A camera drone's four arms are gripped at their roots between two plates. This is the lower plate, and it also roofs the electronics bay. From the thrust centre, x forward, the 14 mm wide arms run out at 45°, with M3 bolts at (±21, ±21) and (±40, ±40) that must find their threads here. M3 screws go down into posts at (97, ±15), (±40, ±20) and (-93, ±15), and into a housing at (-63, ±15). Each arm lifts with up to 54 N, 200 mm out. Air must reach a video unit, 32.5 x 30.5 mm, at x = 70, and the controllers at the centre. A 20 x 20 mm heat sink at x = -72 rises 2.85 mm past the underside. Antenna nuts behind the tail leave room back to x = -100. 200 are needed a year.

The arms set the load. Under lift each presses down at its inner bolt with 54 x 143 / 26.9 = 287 N and pulls up at its outer bolt with 287 + 54 = 341 N. Both bolts lie within 20 mm of a post. A flat plate will do, so I rout it from 3 mm phenolic laminate.

- Nose and tail are 39 mm wide, and the middle is 50 mm. Four wings follow the arms at their own 14 mm width and end in a round about the outer bolt, so each arm is backed over its whole root.
- The eight arm-bolt holes are 4.2 mm, for press nuts: a loose nut would be hard to hold over the boards once the deck is on. The other ten are 3.2 mm clearance holes.
- Over the video unit, four triangular windows leave crossing ribs about 4.7 mm wide. A 20 mm round vent opens over the controllers.
- The heat sink stands in a 26 x 22 mm vent, with 3 mm of air fore and aft and 1 mm at each side. Its fins end 0.15 mm below the top face, safe from knocks.

The model, in CadQuery:

```python
"""Deck."""

import math
import cadquery as cq

M3_CLEAR = 3.2
NUT_HOLE = 4.2  # shank of an M3 press nut
PLATE_T = 3
ARM_W = 14
ARM_BOLTS = (21, 40)  # x and y of the two root bolts
NOSE_X = 104
TAIL_X = -99
BODY_W = 38
NOSE_POST, FRONT_POST, REAR_POST, TAIL_POST = (97, 15), (40, 20), (-40, 20), (-93, 15)
TAIL_SCREW = (-63, 15)
TAIL_BAY_X = -72
VIDEO_X = 70
SINK_W = 20


def both(*points):
    """Each point, and its mirror image across the centre line."""
    return [(x, side * y) for x, y in points for side in (-1, 1)]


def square(pitch, x=0):
    return both((x + pitch / 2, pitch / 2), (x - pitch / 2, pitch / 2))


def rounded(points):
    """A plate through the corners (x, y, radius)."""
    plate = cq.Workplane("XY").polyline([p[:2] for p in points]).close().extrude(PLATE_T)
    for x, y, radius in points:
        if radius:
            corner = cq.selectors.NearestToPointSelector((x, y, PLATE_T / 2))
            plate = plate.edges("|Z").edges(corner).fillet(radius)
    return plate


def symmetric(half):
    """A rounded plate from its left half, listed from the nose to the tail."""
    return rounded(half + [(x, -y, r) for x, y, r in reversed(half)])


POSTS = both(NOSE_POST, FRONT_POST, REAR_POST, TAIL_POST)
ROOT_BOLTS = [p for b in ARM_BOLTS for p in square(2 * b)]

bolt, reach, edge = ARM_BOLTS[1], ARM_W / math.sqrt(2), BODY_W / 2 + 0.5
wing = [(bolt + 12, edge, 10), (bolt - 1, bolt - 1 - reach, 3), (bolt + reach, bolt, 6.9), (bolt, bolt + reach, 6.9), (25 - reach, 25, 5)]
deck = symmetric([(NOSE_X, edge, 5), *wing, *[(-x, y, r) for x, y, r in reversed(wing)], (TAIL_X, edge, 5)])

for way in (-1, 1):  # cooling windows over the video unit
    deck = deck.cut(rounded([(VIDEO_X + way * 4, 0, 1.6), (VIDEO_X + way * 21, -12, 1.6), (VIDEO_X + way * 21, 12, 1.6)]))
    deck = deck.cut(rounded([(VIDEO_X, way * 3, 1.6), (VIDEO_X - 18, way * 15.5, 1.6), (VIDEO_X + 18, way * 15.5, 1.6)]))

# vent round the tail regulator's heat sink
sink_vent = (
    cq.Workplane("XY")
    .center(TAIL_BAY_X, 0)
    .rect(SINK_W + 6, SINK_W + 2)
    .extrude(PLATE_T)
    .edges("|Z")
    .fillet(3)
)
deck = deck.cut(sink_vent)

deck = (
    deck.faces(">Z").workplane(origin=(0, 0, 0))
    .hole(2 * 10)  # vent over the stack
    .faces(">Z").workplane(origin=(0, 0, 0))
    .pushPoints(POSTS + both(TAIL_SCREW))
    .hole(M3_CLEAR)
    .faces(">Z").workplane(origin=(0, 0, 0))
    .pushPoints(ROOT_BOLTS)
    .hole(NUT_HOLE)
)

result = deck
```
